A camera module with three lenses looks out through a robot's cover, 218 mm above the floor, where shoes and trolleys hit. This part frames the module in the cover, holds it in line and hides its body behind a black face.

- Datum: the cover's flat outer face, at the middle of the opening. The cover is 3 mm thick, and its round-ended opening is 74 x 29 mm.
- Module: round-ended, 70.6 x 25.6 mm at 11 mm behind the datum. From there its sides taper by 0.6° each to its front, 3.2 mm behind the datum. It is fitted from inside and glued into the part.
- Lenses at x −23, 0 and 23. Their barrels, 13 mm across, end 1.8 mm behind the datum, and their glass domes 0.4 mm behind it. Nothing may stand before the glass or cut into its view.
- Water from wiping must not get past the part's edge into the cover.
- Flush outside, and not to be pushed in or pulled out by hand.
- 2,000 a year.

The part is a thin frame that gets kicked, so it is moulded in black polycarbonate, which is tough at a 1.6 mm wall.

It is a cup, 10 mm deep, that fills the opening from inside with 0.1 mm of gap all round and ends flush. Inside it measures 70.8 x 25.8 mm at its open end and tapers as the module does, so the module slides in with 0.1 mm a side and is lined up by the walls. Adhesive all round in that gap holds the module, and stops water that gets in round the lenses.

A flange reaches 3 mm past the opening behind the cover. It stops the cup from being pulled out, and 0.1 mm of sealing adhesive between flange and cover keeps water out and takes a push.

Each lens has its own hole, 14 mm inside and widening to about 15.6 mm at the face. The dome sits almost flush in it, and the flare keeps the edge out of view.

Two ribs across the back of the face, midway between the lenses, stop the module at its depth. They are 1.6 mm high, and its front stands on them. Without them it can slide 1.6 mm too far, until its front meets the back of the face, and the domes then stand 1.2 mm proud, where shoes hit. The ribs are 0.8 mm thick, half the wall, to keep sink marks out of the black face.

The cup's sides taper both ways from the flange, so the mould parts there.

CAD program (CadQuery, mm):

```python
"""Depth window."""

import cadquery as cq

WALL = 3
DRAFT = 0.6
GLUE_GAP = 0.1
DEPTH_WINDOW = (74, 29, 14.5, ((-23, 0), (0, 0), (23, 0)), 15)
WINDOW_WALL = 1.6
WINDOW_DEPTH = 10
WINDOW_FLANGE = 3
MODULE_FRONT = 3.2  # behind the cover's outer face
RIB_T, RIB_X = 0.8, 11.5  # midway between the lenses


def drafted(w, h, z0, z1, lean=DRAFT):
    """A slot w x h at z0, whose sides lean in toward z1."""
    return cq.Workplane("XY", origin=(0, 0, z0)).slot2D(w, h).extrude(z1 - z0, taper=lean)


def lens_holes(lenses, d):
    cone = cq.Solid.makeCone((d - 1) / 2, (d + 2) / 2, 2.2)
    plane = cq.Workplane("XY", origin=(0, 0, -1.2)).pushPoints(lenses)
    rods = plane.circle((d - 1) / 2).extrude(-3)
    return rods.union(plane.eachpoint(lambda loc: cone.moved(loc)))


w, h, r, lenses, d = DEPTH_WINDOW

body = drafted(w - 2 * GLUE_GAP, h - 2 * GLUE_GAP, -WALL - 1, 0)
body = body.union(drafted(w - 2 * GLUE_GAP, h - 2 * GLUE_GAP, -WALL - 1, -WINDOW_DEPTH))

flange_top = -WALL - GLUE_GAP
flange = drafted(w + 2 * WINDOW_FLANGE, h + 2 * WINDOW_FLANGE, flange_top - WINDOW_WALL, flange_top, 0)
window_room = drafted(w - 2 * WINDOW_WALL, h - 2 * WINDOW_WALL, -WINDOW_DEPTH - 1, -WINDOW_WALL)
body = body.union(flange).cut(window_room).cut(lens_holes(lenses, d))

# The module's front stands on two ribs, whose ends run into the cup's walls.
ribs = (
    cq.Workplane("XY", origin=(0, 0, -WINDOW_WALL))
    .pushPoints([(-RIB_X, 0), (RIB_X, 0)])
    .rect(RIB_T, h - WINDOW_WALL)
    .extrude(WINDOW_WALL - MODULE_FRONT, taper=DRAFT)
)

result = body.union(ribs)
```
